Eight of these in each pipetting robot pick up disposable tips, so 800 a year. Each slides upright in a block and yields against a spring, so that uneven tips seat alike.

Datum: the block's underside, Z up.

- Socket: 7 mm bore up to Z 16, then 5 mm up to Z 20.5, where the cone must stop after yielding 1.5 mm.
- An O-ring, 5 x 1.2 mm, at the top of the 7 mm bore seals the cone. Below it a spring, 5.3 mm inside, presses down at Z 3 with 12 to 15 N.
- A plate with a 6 mm hole, its top at Z 0, holds the cone in. An ejector with a 6 mm hole reaches down to Z -6.
- Tip: bore 5.2 mm at its collar, narrowing 0.07 mm per mm. It seats over 7 mm, with its collar at Z -7.5, and stands up to 0.8 mm off centre. Pulling it off takes up to 60 N.
- A 3 mm piston comes down inside to Z -6; air must pass on to the tip.
- Wiped with 70% ethanol.

Every working surface here is round and on one axis, so the cone is turned. Stainless 316 takes ethanol bare; a coating would wear off where tips are pushed on.

The taper starts from 4.75 mm at the end and widens 0.07 mm per mm, like the tip. At the collar, 7 mm up, it measures 5.24 mm in a 5.2 mm bore, so the collar stretches and seals. The first 1.5 mm narrows to a 3 mm nose, which finds a tip up to (5.2 - 3) / 2 = 1.1 mm off centre.

A flange of 6.95 mm rests on the plate and carries the spring. The 4.95 mm stem runs through the O-ring and ends at Z 19, leaving the 1.5 mm to yield. Its top is chamfered to enter the ring.

A 3.3 mm bore, 26.5 mm deep, gives the piston room with 1.5 mm to spare below it. From there a 2 mm hole leads on, which keeps dead air small. The wall left beside the tip's collar has 13 mm²: 60 / 13 = 4.6 MPa.

CAD program (build123d, mm):

```python
"""Cone. Its stem slides in an O-ring, and a spring holds its flange on the cone plate.

Z 0 is the cone's lower end, 14.5 mm below the block's underside; BLOCK_Z and CONE_Z are heights above the bench.
"""

from build123d import *

WAY = {"+X": (1, 0, 0), "-X": (-1, 0, 0), "+Y": (0, 1, 0), "-Y": (0, -1, 0), "+Z": (0, 0, 1), "-Z": (0, 0, -1)}


def on(side, level, spots):
    """Places on a face that looks toward side; each spot gives the two other coordinates."""
    k = "XYZ".index(side[1])
    x, y, z = WAY[side]
    return [Plane((*s[:k], level, *s[k:]), x_dir=(abs(z) - y, x, 0), z_dir=(x, y, z)).location for s in spots]


BLOCK_Z = (194, 244)
CONE_Z, CONE_END, CONE_TAPER, CONE_L = 179.5, 4.75, 0.07, 10  # tip cone 200
NOSE_D = 3
NOSE_L = 1.5
CONE_BORE = 2
SOCKET_D = 7
STEM_D = 5
STEM_TOP = 19
CONE_FLANGE = 3
CONE_PLAY = 0.05
PISTON_D = 3
CYLINDER_D, PISTON_ROOM = PISTON_D + 0.3, 26.5  # the cylinder runs on into the cone


def drill(places, d, depth=None):
    with Locations(places):
        Hole(d / 2, depth)


def cone_outline():
    """Radius and height: nose, taper, neck, flange and stem."""
    seat = BLOCK_Z[0] - CONE_Z
    nose, neck = [(CONE_END + CONE_TAPER * z) / 2 for z in (NOSE_L, CONE_L)]
    flange, stem = (SOCKET_D - CONE_PLAY) / 2, (STEM_D - CONE_PLAY) / 2
    return [(NOSE_D / 2, 0), (nose, NOSE_L), (neck, CONE_L), (neck, seat), (flange, seat), (flange, seat + CONE_FLANGE),
            (stem, seat + CONE_FLANGE), (stem, seat + STEM_TOP - 0.8), (stem - 0.3, seat + STEM_TOP)]


def turned(outline):
    with BuildPart() as p:
        with BuildSketch(Plane.XZ):
            Polygon((0, outline[0][1]), *outline, (0, outline[-1][1]), align=None)
        revolve(axis=Axis.Z)
    return p.part


with BuildPart() as p:
    add(turned(cone_outline()))
    Hole(CONE_BORE / 2)
    drill(on("+Z", cone_outline()[-1][1], [(0, 0)]), CYLINDER_D, PISTON_ROOM)

result = p.part
```
